In a medium-voltage switch, two copper blades clasp an 8 mm thick fixed contact at their hinge and ride onto another 8 mm contact at their tips. An M6 bolt passes through 6.4 mm holes in both blades, 60 mm from the hinge axis, and a spring under its nut squeezes them together with about 200 N. The hinge contact reaches out to 32 mm from the axis and the tips to 115 mm. The blades' inner edges have 2 mm bevels. We need the piece on the bolt that stops the blades from closing up when their tips are off the contact, without taking the spring's force when they are on it. It works in dry insulating gas beside 630 A. Six per cabinet make 1,800 a year.

The length decides everything. At 7.2 mm the sleeve is 0.8 mm shorter than the contact is thick, so with the blades on the contact it is loose and the whole spring force goes into the contact faces.

Off the contact, each blade tips in by 0.4 mm at the bolt, about 1 mm at 100 mm radius. The mouth there is still about 6 mm, and the two bevels widen its entry to about 10 mm, enough to pick up the 8 mm contact.

The bore is 6.5 mm for the M6 bolt and the outside 12 mm. Its chamfered end, a ring of 62 mm², carries 200 N at 3.2 MPa. Copper does not heat up magnetically beside the current and suits the copper blades. It is turned with 0.5 mm chamfers and tumbled, so no burr is left in the electric field.

The part in CadQuery (millimetres):

```python
"""Blade spacer."""

import cadquery as cq

BLADE_GAP = 7.2

outside = 12
bore = 6.5
length = BLADE_GAP
edge = 0.5

result = (
    cq.Workplane("XY")
    .circle(outside / 2)
    .extrude(length)
    .faces("<Z or >Z")
    .edges()
    .chamfer(edge)
    .faces(">Z")
    .workplane(origin=(0, 0, length))
    .hole(bore)
)
```
